An exchange arm, with its grippers 300 mm from the axis, hangs on an upright shaft that turns it with 140 N·m and moves it 165 mm down and up with 1.8 kN. With the arm raised, and heights counted from its top face, the arm's hub and its taper rings for a 60 mm shaft reach 58 mm down; a wiper, a seal and a 60 mm bronze bush lie between 9 and 148 mm up, a lift collar (bore 45 mm) from 317 to 373 mm, and a turning hub with an 8 x 36 x 42 mm spline from 417 to 515 mm, under a cap that leaves room up to 731 mm. One gripper may hold an 18 kg tool while the other is empty, the lower end meets coolant and chips, the upper runs in oil, and the order is for 300 a year.

Each neighbour gets its own length of one stepped shaft, thickest at the arm. It is turned from 42CrMo4, nitrided all over against wear in bush, seal and spline, and ground.

The lower part is 59.97 mm. A single tool bends it with 177 N x 0.3 m = 53 N·m, and this bending alone lowers the gripper by about 0.03 mm with the arm down.

The collar sits on 45 mm between the thick part's shoulder and an M45 x 1.5 nut, which take the lifting force both ways. The spline above is 41.5 mm across, so collar and nut pass over it.

The spline is 320 mm long and fills the hub over the whole stroke. Its teeth are 0.02 mm thinner than their gaps, and 0.02/19.5 x 300 = 0.3 mm at the gripper, or 0.15 mm each way. Its diameters run clear, so the ground flanks centre it.

The cutter runs out in a 35 mm neck, the weakest section: 140,000/8,418 mm³ = 17 MPa.

CAD program (OpenSCAD, mm):

```openscad
// Output shaft, upright, with the arm's end down. z = 0 lies 640 mm above the arm's top face.

$fn = 96;
eps = 0.01;

SLIP = 0.03;
RELIEF = 3.15;          // DIN 76 thread relief, width
RELIEF_DEPTH = 2.3;     // for a pitch of 1.5, in diameter
UNDERCUT = [2, 0.5];    // DIN 509 width, less in diameter
AXIS_HEIGHT = 730;
SPLINE = [8, 36, 42, 7];    // count, minor, major, width
SPLINE_NECK = [35, 20];     // diameter, run-out
// it centres on its ground flanks, with 0.15 each way at the grippers; both diameters run clear
SPLINE_LASH = 0.02;
SPLINE_ROOM = 0.5;
COLLAR_Z = -295;
COLLAR_HALF = 28;
COLLAR_SEAT = 45;
SHAFT_D = 60;
SHAFT_Z = [-AXIS_HEIGHT, 85];

shoulder = COLLAR_Z - COLLAR_HALF;
nut_z = COLLAR_Z + COLLAR_HALF;
neck = SPLINE_NECK[0];
run_out = SPLINE_NECK[1];
foot = nut_z + 12 + run_out;

// play: in the diameters; thinner: across a spline's flanks.
module spline_section(play = 0, thinner = 0) {
    count = SPLINE[0];
    minor = SPLINE[1];
    major = SPLINE[2];
    width = SPLINE[3];

    circle(d = minor - play);
    intersection() {
        circle(d = major - play);
        for (i = [0 : count - 1])
            rotate(i * 360 / count)
                translate([major / 2, 0])
                    square([major - minor + 4, width - thinner], center = true);
    }
}

// The splined end, with a lead-in at both ends
module spline(lead = 3) {
    r = (SPLINE[2] + 1) / 2;
    top = SHAFT_Z[1];

    intersection() {
        translate([0, 0, foot - eps])
            linear_extrude(top - foot + 2 * eps)
                spline_section(SPLINE_ROOM, SPLINE_LASH);
        rotate_extrude()
            polygon([
                [0, foot],
                [r - lead, foot],
                [r, foot + lead],
                [r, top - lead],
                [r - lead, top],
                [0, top]
            ]);
    }
}

// Neck, M45 x 1.5 and the collar's seat
module body(lead = 1, edge = 1) {
    shaft_r = (SHAFT_D - SLIP) / 2;
    seat_r = (COLLAR_SEAT - SLIP) / 2;
    thread_r = COLLAR_SEAT / 2;
    undercut_r = (COLLAR_SEAT - UNDERCUT[1]) / 2;
    relief_r = (COLLAR_SEAT - RELIEF_DEPTH) / 2;
    thread_z = nut_z - 1;
    thread_end = foot - run_out;

    rotate_extrude()
        polygon([
            [0, SHAFT_Z[0]],
            [shaft_r - lead, SHAFT_Z[0]],
            [shaft_r, SHAFT_Z[0] + lead],
            [shaft_r, shoulder - edge],
            [shaft_r - edge, shoulder],
            // The groove at the ground seat's shoulder
            [undercut_r, shoulder],
            [undercut_r, shoulder + UNDERCUT[0]],
            [seat_r, shoulder + UNDERCUT[0]],
            // The thread's run-out groove
            [seat_r, thread_z - RELIEF],
            [relief_r, thread_z - RELIEF],
            [relief_r, thread_z],
            [thread_r, thread_z],
            [thread_r, thread_end - lead],
            [thread_r - lead, thread_end],
            // The neck, run into the spline's core
            [neck / 2, thread_end],
            [neck / 2, foot + eps],
            [0, foot + eps]
        ]);
}

module output_shaft() {
    union() {
        spline();
        body();
    }
}

output_shaft();
```
